This small part takes the turning force of a conveyor's gearmotor into the aluminium rail.

A steel bracket on the motor, 4 thick, has a 13 mm eye that slides over the part from outside. The eye then rests on it. The bracket stands 2 off the rail and must be able to shift 2 either way along the part's axis without being clamped.

The rail's side has a nut slot with a 6.2 mouth and an M6 nut behind its lips; an M6 screw with a spring washer holds the part there. The force is 308 N at rated torque and 513 N at starting, across the slot. The hall is dry. One per conveyor, 300 a year.

The screw must be tight while the bracket stays loose, so a bush stands between them and takes the clamping force.

It is 8 long: the 4 mm bracket plus 2 on each side. The outside is 12, which leaves 1 mm in the 13 eye, enough to slide the motor on without forcing it. The bore is 6.6 for the M6 screw. The 2.7 mm wall bridges the slot's 6.2 mouth and seats on both lips.

Pressure from the eye is low: 513 N / (12 × 4 mm²) = 11 MPa. Free-cutting steel is ample, turned from bar and blackened. The edges are broken by 0.2, so the eye doesn't catch.

CAD program (FreeCAD, mm):

```python
"""Arm bush."""

import FreeCAD as App
import Part
from FreeCAD import Vector

EDGE_BREAK = 0.2
BRACKET_T = 4
BRACKET_FLOAT = 2  # between its foot and the rail
ARM_BUSH = (12, BRACKET_T + 2 * BRACKET_FLOAT)  # screwed to the rail's upper slot; the eye rests on it
CLEAR = {3: 3.4, 4: 4.5, 5: 5.5, 6: 6.6, 8: 9}


def sleeve(bore, outside, length):
    tube = Part.makeCylinder(outside / 2, length).cut(Part.makeCylinder(bore / 2, length))
    rims = [e for e in tube.Edges if isinstance(e.Curve, Part.Circle)]
    return tube.makeChamfer(EDGE_BREAK, rims)


result = sleeve(CLEAR[6], *ARM_BUSH)
Part.show(result)
```
